- This plate carries the fixed sealing edge of a pouch cell sealer and brings heat to it at up to 200 °C.
- Datum: middle of its underside; x lengthwise, y towards the cell, z up.
- Below it: a flat heated brass block, 350 × 35 mm, with M5 threads 8 mm deep at x = 0 and ±140, y = ±9.
- Screws: M5 × 12, heads 8.5 mm across and 5 mm high, on 9 mm washers 1 mm thick. They need 7.5 mm of thread.
- Above it: a soft rib covering y = 13.5 to 17.5. The seam must be 3 mm wide, at least 300 mm long, with its outer edge at y = 17.5.
- The pouch's loose edge hangs inward over the plate and must not touch hot metal.
- A cold plate must go onto a hot block, and be adjustable by 0.25 mm each way in y.
- Load: 750 N down on the seam. Seam parallel to the underside within 0.03 mm.
- Height available: 28 mm. Yearly need: 200.

The plate has to conduct well and take daily wiping, so it is brass C360, milled from bar as an L. A 3 mm lip along the rear edge sets the seam's width. It rises 10 mm above a 13 mm base, which holds the loose film clear.

At 200 °C the block's outer threads have moved 140 × 180 × 0.00002 = 0.5 mm. Round 5.5 mm holes would allow 0.25 mm, so the holes are slots, 7.5 mm long. Their 5.5 mm width gives the sideways adjustment.

The recesses are 9.5 mm wide for the washers and leave a 3.5 mm floor. With the 1 mm washer, 12 − 4.5 = 7.5 mm of screw reaches the block, and the heads end 3.5 mm below the base's top. The rear recesses pass 0.75 mm from the lip.

The underside is ground first and the lip's top is then ground from it, which is how the 0.03 mm is held.

The part in CadQuery (millimetres):

```python
"""Lower plate. Origin in the middle of the joint face; the lip points up."""

import cadquery as cq

LENGTH, DEPTH, CORNER = 350, 35, 2.5
LOWER_BASE, LOWER_H = 13, 23
UPPER_H = 22.5
SEAL_W = 3
SCREW_PITCH, ROW_PITCH = 140, 18
RECESS_W, SLOT_TRAVEL = 9.5, 2
SLOT_W, RECESS_FLOOR = 5.5, 3.5
REAR = DEPTH / 2
ROW = ROW_PITCH / 2
SCREWS = [(i * SCREW_PITCH, y) for y in (-ROW, ROW) for i in (-1, 0, 1)]
UP = (True, True, False)


def screw_slots(side):
    """Six recessed slots, running up (1) or down (-1) from a plate's joint face."""
    slots = cq.Workplane("XY")
    for width, floor in ((SLOT_W, 0), (RECESS_W, RECESS_FLOOR)):
        slots = slots.add(
            cq.Workplane("XY", origin=(0, 0, side * floor))
            .pushPoints(SCREWS)
            .slot2D(SLOT_TRAVEL + width, width)
            .extrude(side * UPPER_H)
        )
    return slots.combine()


plate = (
    cq.Workplane("XY")
    .box(LENGTH, DEPTH, LOWER_BASE, centered=UP)
    .edges("|Z and <Y")
    .chamfer(CORNER)
    .union(
        cq.Workplane("XY", origin=(0, REAR - SEAL_W / 2, 0))
        .box(LENGTH, SEAL_W, LOWER_H, centered=UP)
    )
    .cut(screw_slots(1))
)

result = plate
```
